Each motor of the drone stands on a 2 mm floor of glass-filled nylon and is held by four M3 screws from beneath. Tightened to about 500 N each, their 5.7 mm heads would sink into the floor in time. Design what goes between heads and floor.

From the motor's axis, the screws sit at 9.5 mm radius (45° and 225°) and 12.5 mm (135° and 315°). The motor's 4 mm shaft turns in the middle and reaches 1 mm below the floor; the floor has a 10 mm hole for it. A slot for the motor's leads begins 16.2 mm from the axis, and three screw bosses come in to 16.6 mm. A hard landing pulls the motor off its floor with 55 N. Warm, dry air; 4,800 a year.

500 N under one bare head is 500 / 16.4 mm² = 30 MPa, and nylon creeps under that when warm. Four loose washers would help, but they are fiddly inside a shell. One disc joins all four screws and can't be left out at one of them.

I cut it by laser from 1.5 mm 5052-H32 sheet; it is flat, so there is no further forming. The diameter is 32 mm, about as large as the lead slot allows, and the disc then takes in the outer screws' heads whole. The 55 N of a landing is small beside the clamping force.

The four holes are 3.4 mm and follow the motor's uneven pattern. The middle hole is 10 mm, like the floor's, so the turning shaft has 3 mm of air all round.

The model, in FreeCAD:

```python
"""Seat plate."""

import FreeCAD as App
import Part
from FreeCAD import Vector
from math import cos, radians, sin

M3_CLEAR = 3.4
CLIP_RELIEF_D = 10
SEAT_PLATE_D, SEAT_PLATE_T = 32, 1.5
MOTOR_HOLES = [(19 / 2, 45), (25 / 2, 135), (19 / 2, 225), (25 / 2, 315)]  # the 19 x 25 M3 motor pattern: radius, angle


def polar(r, angle):
    return (r * cos(radians(angle)), r * sin(radians(angle)))


MOTOR_BOLTS = [polar(r, a) for r, a in MOTOR_HOLES]

plate = Part.makeCylinder(SEAT_PLATE_D / 2, SEAT_PLATE_T)
holes = [Part.makeCylinder(CLIP_RELIEF_D / 2, SEAT_PLATE_T + 2, Vector(0, 0, -1))]
for x, y in MOTOR_BOLTS:
    holes.append(Part.makeCylinder(M3_CLEAR / 2, SEAT_PLATE_T + 2, Vector(x, y, -1)))
plate = plate.cut(holes)

result = plate
Part.show(result)
```
